A shaking incubator, 1,500 a year, needs its left outer wall, wiped with detergent and 70% ethanol. With heights from the bench, depths from the sill's front end and insets from the outer face, a sill 102 mm high runs back 343 mm to a 100 mm deep tower that leans back 7.5°, under a 1.5 mm roof 429 mm high in front and falling 14°. In mm, it joins the floor pan at height 19.5 (M4, inset 17, depths 29, 219 and 414), the sill's tray (M3, inset 20, depths 14 and 304), the roof (M3, inset 10, 25 and 80 down its slope), the rear cover (M3, inset 19, heights 60, 220 and 380), a liner (M4, depth/height 402/307 and 386/146) and a console along a front edge leaning 13°; an 8 mm foam seal, inset 1, turns from tray to tower on a 20 mm radius, backed there by a 6 mm thick rubber pad, inset 1.5.

Pan, tray, roof, cover and seal all meet this wall at its edges, so I fold those edges inward and need no separate brackets. It is one laser-cut sheet of 1.5 mm DC01, bent on the brake and powder-coated for wiping.

On the sill, a 6.3 mm press-in nut 20 mm in reaches 23.2 mm, so the flange is 25 mm. The tower's front flange is 10 mm, for the 8 mm foam. The rear one is 30 mm, the one under the roof 17 mm and the one under the pan 22 mm. The top edge lies one sheet below the roof line, so the roof rests on its flange.

The corner between sill and tower has the seal's 20 mm radius. Both folds stop 22 mm from that corner, because a brake cannot fold along a curve. The foot has a bevel 12 mm high and 5 mm deep, and a 22 mm slit lies near the top.

The part in OpenSCAD (millimetres):

```openscad
// Left side. x = 0 is the machine's middle, 230 mm inward from the outer face;
// y = 0 lies 121 mm in front of the sill's front end; z = 0 is the bench.

$fn = 96;
eps = 0.01;

CLEAR_4 = 4.5;  // clearance hole
CLINCH_3 = 4.2;  // self-clinching nut: shank
SHEET = 1.5;
PLATE = 3;
HALF = 230;
FLOOR = 18;
SILL = 102;
BEVEL_HIGH = 12;
BEVEL_IN = 5;
SEAM_Y = 121;
SEAM_LEAN = 13;
CREST_Y = 507;
CREST_Z = 429;
TOWER_DEEP = 100;
LEAN = 7.5;
ROOF_SLOPE = 14;
SILL_WIDE = 25;
SILL_CORNER = 20;
SLIT_Z = 409;
RIM = SILL + SHEET;  // the tray's rim, on which the seals stand
BEND_STEPS = 12;

function tower_y(z) = CREST_Y - (CREST_Z - z) * tan(LEAN);
function seam_y(z) = SEAM_Y - (SILL - z) * tan(SEAM_LEAN);
function roof_z(y) = CREST_Z - (y - CREST_Y) * tan(ROOF_SLOPE);
function eaves(y) = roof_z(y) - SHEET / cos(ROOF_SLOPE);

knee = FLOOR + BEVEL_HIGH;
crest = tower_y(eaves(CREST_Y));
rear = tower_y(roof_z(CREST_Y + TOWER_DEEP)) + TOWER_DEEP;
heel = tower_y(knee) + TOWER_DEEP;
nook = tower_y(SILL);
bevel = atan2(BEVEL_IN, BEVEL_HIGH);

// Folded edges: from, to, legs. Each leg is [angle, length], measured between the sharp corners of the outer face.
FLANGES = [
    [[seam_y(knee), knee], [heel - 3, knee], [[bevel, norm([BEVEL_IN, BEVEL_HIGH])], [90 - bevel, 22]]],
    [[tower_y(knee + 4) + TOWER_DEEP, knee + 4], [tower_y(eaves(rear) - 4) + TOWER_DEEP, eaves(rear) - 4], [[90, 30]]],
    [[rear - 4, eaves(rear - 4)], [crest + 3, eaves(crest + 3)], [[90, 17]]],
    [[tower_y(CREST_Z - 10), CREST_Z - 10], [tower_y(SILL + 22), SILL + 22], [[90, 10]]],
    [[nook - 22, SILL], [SEAM_Y, SILL], [[90, SILL_WIDE]]],
];

function setback(angle) = 2 * SHEET * tan(angle / 2);
function heading(a, b) = atan2(b[1] - a[1], b[0] - a[0]);
function reversed(list) = [for (i = [len(list) - 1 : -1 : 0]) list[i]];

// One face of a folded strip, at depth d in the sheet, from sharp corner p on
function face(legs, d, p = [0, 0], h = 0, k = 0) =
    k == len(legs) ? [p + d * [-sin(h), cos(h)]] :
    let (
        angle = legs[k][0],
        g = h + angle,
        centre = p - setback(angle) * [cos(h), sin(h)] + 2 * SHEET * [-sin(h), cos(h)]
    )
    concat(
        [for (i = [0 : BEND_STEPS])
            let (a = h + angle * i / BEND_STEPS - 90)
            centre + (2 * SHEET - d) * [cos(a), sin(a)]],
        face(legs, d, p + legs[k][1] * [cos(g), sin(g)], g, k + 1)
    );

// Clears the sheet's edge for the bend, with a relief at each end
module relief(a, b, legs) {
    long = norm(b - a);
    translate(a) rotate(heading(a, b))
        translate([-3 * SHEET, -SHEET])
            square([long + 6 * SHEET, SHEET + setback(legs[0][0])]);
}

// Inside radius of SHEET; the root laps into the sheet by eps
module flange(a, b, legs) {
    root = -setback(legs[0][0]) - eps;
    translate([b[0], b[1], 0]) rotate([90, 0, heading(a, b) - 90])
        linear_extrude(norm(b - a))
            polygon(concat(
                [[root, 0]], face(legs, 0),
                reversed(face(legs, SHEET)), [[root, SHEET]]
            ));
}

module outline() {
    offset(r = -SILL_CORNER) offset(delta = SILL_CORNER)
        polygon([
            [seam_y(knee), knee], [heel, knee], [rear, eaves(rear)],
            [crest, eaves(crest)], [nook, SILL], [SEAM_Y, SILL]
        ]);
}

module slit() {
    translate([tower_y(SLIT_Z) + 19, SLIT_Z])
        hull()
            for (s = [-1, 1])
                translate([s * (22 - SHEET) / 2, 0]) circle(d = SHEET);
}

module folded_sheet() {
    linear_extrude(SHEET)
        difference() {
            outline();
            for (f = FLANGES) relief(f[0], f[1], f[2]);
            slit();
        }
    for (f = FLANGES) flange(f[0], f[1], f[2]);
}

// A hole from the origin down
module hole(d) {
    translate([0, 0, -PLATE - eps]) cylinder(d = d, h = PLATE + 2 * eps);
}

difference() {
    translate([-HALF, 0, 0]) rotate([90, 0, 90]) folded_sheet();

    // side screws
    for (y = [150, 340, 535])
        translate([-213, y, FLOOR]) rotate([180, 0, 0]) hole(CLEAR_4);

    // liner screws
    for (p = [[523, 307], [507, 146]])
        translate([-HALF, p[0], p[1]]) rotate([0, -90, 0]) hole(CLEAR_4);

    // clinch nuts for the tray
    for (y = [135, 425])
        translate([-210, y, RIM]) hole(CLINCH_3);

    // clinch nuts for the roof
    translate([0, CREST_Y, CREST_Z]) rotate([-ROOF_SLOPE, 0, 0])
        for (y = [25, 80])
            translate([-220, y, 0]) hole(CLINCH_3);

    // clinch nuts for the rear cover
    for (z = [60, 220, 380])
        translate([-211, tower_y(z) + TOWER_DEEP, z]) rotate([-90 - LEAN, 0, 0])
            translate([0, 0, SHEET]) hole(CLINCH_3);
}
```
